Two of these uprights, one 130 mm in front of the other, carry the right side of a hand-operated shop press for damp workshops; we need 3,000 a year, front and rear alike, and our tumbling drum takes nothing over 300 mm. Each stands on a foot, takes cross-pieces on its flat inner face and a head plate on its outer face from 1,476 to 1,625 mm up, and carries a quarter of 196 kN in tension between that plate and a bed pin. The pin line runs 40 mm outside the working opening; by height above the lower end, and offset outward from that line, it takes 29.6 mm bed pins at 311 to 1,136 in steps of 165, sheave axles knurled to 20.28 mm at 34 (-2) and 1,208 (0), an 18 mm release gland at 1,480 (-16), a 4.8 mm screw at 1,514 (+31) and a 7.94 x 15 mm tab at 1,579 (+2).

Each leg must carry 49 kN past a row of pin holes. I use S355 flat, 80 x 6.35 mm, centred on the pin line. At a 30 mm hole 50 x 6.35 mm is left, so 49,000 N gives 154 MPa. The pin bears on 29.6 x 6.35 mm at 261 MPa, which is why I don't use S235.

The leg is 1,618 mm long and ends 7 mm below the top of the head plate's lap, so nothing sticks out above. Laser cutting makes the outline and every hole in one setting. The pin holes give 0.4 mm of play for pushing pins in by hand. The axle holes are 20.2 mm, so the 20.28 mm knurl grips, and they are masked from the powder coat. The laser holds a hole only to about 0.1 mm either way, and at 20.3 mm the knurl would be loose, so these two are cut at 19.8 mm and reamed to 20.2 mm. The tab's slot has 0.2 mm of play.

All holes go in both legs, so one piece serves front and rear. It is too long for the drum, so its edges are brushed by hand.

CAD program (build123d, mm):

```python
"""Right leg."""

from build123d import *

PX = (1, 0, 0)
NY = (0, -1, 0)
MEDIUM = 6.35
THICK = 7.94
OPENING = 540
LEG_W = 80
LEG_Z0, LEG_Z1 = 112, 1730
LEG_X = OPENING / 2 + LEG_W / 2
HALF_W = OPENING / 2 + LEG_W
HOLE_D, HOLE_Z0, HOLE_PITCH, HOLE_COUNT = 30, 423, 165, 6
TAB_X, TAB_Z, TAB_H, TAB_PLAY = 312, 1691, 15, 0.2
COVER_SCREWS = [(118, 1784), (341, 1626)]
COVER_SCREW_HOLE = 5.6
AXLE_D = 20
BASE_AXLE_Z, TOP_AXLE_Z = 146, 1320
SHEAVES = {"left sheave": (-249, BASE_AXLE_Z), "right sheave": (308, BASE_AXLE_Z), "top sheave": (LEG_X, TOP_AXLE_Z)}
AXLE_HOLE = AXLE_D + 0.2
RELEASE_X = 294
RELEASE_Z = 1592
RELEASE_HOLE = 20


def front_view(x, z):
    """A sketch plane that reads in the press's x and z, for a piece whose origin lies at x, z."""
    return Plane((-x, 0, -z), PX, NY)


def outline(corners, mode=Mode.ADD):
    """A polygon in the open sketch, whichever way round its corners are listed."""
    area = sum(a[0] * b[1] - b[0] * a[1] for a, b in zip(corners, [*corners[1:], corners[0]]))
    Polygon(*(corners if area > 0 else corners[::-1]), align=None, mode=mode)


def patch(u0, u1, v0, v1, mode=Mode.ADD):
    """A rectangle in the open sketch, by its edges."""
    outline([(u0, v0), (u1, v0), (u1, v1), (u0, v1)], mode)


def holes(d, places):
    """Round holes in the open sketch."""
    with Locations(*places):
        Circle(d / 2, mode=Mode.SUBTRACT)


side = 1

with BuildPart() as bar:
    with BuildSketch(front_view(side * LEG_X, LEG_Z0)):
        patch(side * OPENING / 2, side * HALF_W, LEG_Z0, LEG_Z1)
        holes(HOLE_D, [(side * LEG_X, HOLE_Z0 + i * HOLE_PITCH) for i in range(HOLE_COUNT)])
        holes(COVER_SCREW_HOLE, [(side * COVER_SCREWS[1][0], COVER_SCREWS[1][1])])
        with Locations((side * TAB_X, TAB_Z)):
            Rectangle(THICK + TAB_PLAY, TAB_H + TAB_PLAY, mode=Mode.SUBTRACT)
        if side > 0:
            holes(AXLE_HOLE, [SHEAVES["right sheave"], SHEAVES["top sheave"]])
            holes(RELEASE_HOLE, [(RELEASE_X, RELEASE_Z)])
    extrude(amount=MEDIUM / 2, both=True)

result = bar.part
```
